Please design the piece that sits on the rear end of a nine-tooth stator star and keeps the coils' end turns off the steel edges. It also carries a ring-shaped circuit board. We build 10,000 motors a year.

Datum is the steel's rear face and the shaft axis. Teeth are 1.8 mm wide, 40° apart, and reach 10.66 mm out at their rounded tips. The bore is 13.5 mm and must stay open. Coils slide on radially from outside; their window is 2.05 mm wide, and their inmost wires lie 7.25 mm out along the tooth. Midway between teeth, a space 1 mm wide is free of wire out to 8.2 mm.

The board's front face stands 5.3 mm behind the steel. In each slot a 0.075 mm film lies on a floor 7.1 mm out, and must not lift. The assembled stator is later pushed into a housing heated to 180 °C, then potted.

This part has to insulate, hold nine films down and space a board, so one moulding does all three. PBT with 30% glass stays solid during the short contact with the 180 °C housing.

A nine-sided plate, 1 mm thick and 7.2 mm from the axis to its flats, stays inside the coils' inmost wires. From it a half-round saddle of 0.975 mm radius runs along each tooth out to 10.2 mm. The end turns bend round this instead of a sharp steel edge, and a 2.05 mm window clears it by 0.05 mm on each side.

Between the teeth, nine posts 1 mm wide rise 5.3 mm to the board and end 8.1 mm out, clear of the wire. They taper by 0.55° to leave the mould. Below each post a 1 mm peg enters the slot, 0.02 mm above the film, so it locates the part and keeps the film on its floor.

The model, in CadQuery:

```python
"""Rear insulator."""

import math
import cadquery as cq

SNUG = 0.02
EASY = 0.1
MOULD_DRAFT = 0.55
SLOTS, SHEETS, SHEET_T = 9, 90, 0.35
STATOR_BORE = 13.5
STACK_AT = 8.8
TOOTH_W = 1.8
BRIDGE = 0.35
LINER_T = 0.075
LINER_END_U = 10.2
INSULATOR_U, INSULATOR_T = 7.2, 1
PEG_END, PEG_W, PEG_L = 8.1, 1, 1
RING_AT = 45.6
STACK_L = SHEETS * SHEET_T
STACK_END_AT = STACK_AT + STACK_L
SLOT_ANGLE = 360 / SLOTS
SADDLE_R = TOOTH_W / 2 + LINER_T


def around(body, start):
    """One copy of the body per slot, the first turned to the start angle."""
    shape = body.val()
    return cq.Workplane("XY").polarArray(0, start, 360, SLOTS).eachpoint(lambda loc: shape.moved(loc))


def insulator(posts):
    """Covers one end of the tooth star (z = 0): a saddle on each tooth keeps the coil's end off the iron, and a peg in each slot holds the liner down."""
    slot_floor = STATOR_BORE / 2 + BRIDGE + LINER_T
    plate = (
        cq.Workplane("XY")
        .polygon(SLOTS, 2 * INSULATOR_U / math.cos(math.pi / SLOTS))
        .extrude(INSULATOR_T)
        .rotate((0, 0, 0), (0, 0, 1), SLOT_ANGLE / 2)
    )
    saddle = (
        cq.Workplane("YZ")
        .workplane(offset=STATOR_BORE / 2 - 1)
        .moveTo(-SADDLE_R, 0)
        .threePointArc((0, SADDLE_R), (SADDLE_R, 0))
        .close()
        .extrude(LINER_END_U - STATOR_BORE / 2 + 1)
    )
    post_r = STATOR_BORE / 2 + EASY
    post_u = math.sqrt(post_r**2 - (PEG_W / 2) ** 2)
    post = (
        cq.Workplane("XY")
        .moveTo(post_u, -PEG_W / 2)
        .lineTo(PEG_END, -PEG_W / 2)
        .lineTo(PEG_END, PEG_W / 2)
        .lineTo(post_u, PEG_W / 2)
        .threePointArc((post_r, 0), (post_u, -PEG_W / 2))
        .close()
        .extrude(posts, taper=MOULD_DRAFT)
    )
    peg = (
        cq.Workplane("XY")
        .box(PEG_END - slot_floor - SNUG, PEG_W, PEG_L, centered=(False, True, False))
        .translate((slot_floor + SNUG, 0, -PEG_L))
    )
    bore = cq.Workplane("XY").workplane(offset=-PEG_L).circle(STATOR_BORE / 2).extrude(PEG_L + posts)
    return (
        plate.union(around(saddle, 0))
        .union(around(post, SLOT_ANGLE / 2))
        .union(around(peg, SLOT_ANGLE / 2))
        .cut(bore)
    )


def make_rear_insulator():
    """Its nine posts carry the ring board."""
    return insulator(RING_AT - STACK_END_AT)


result = make_rear_insulator()
```
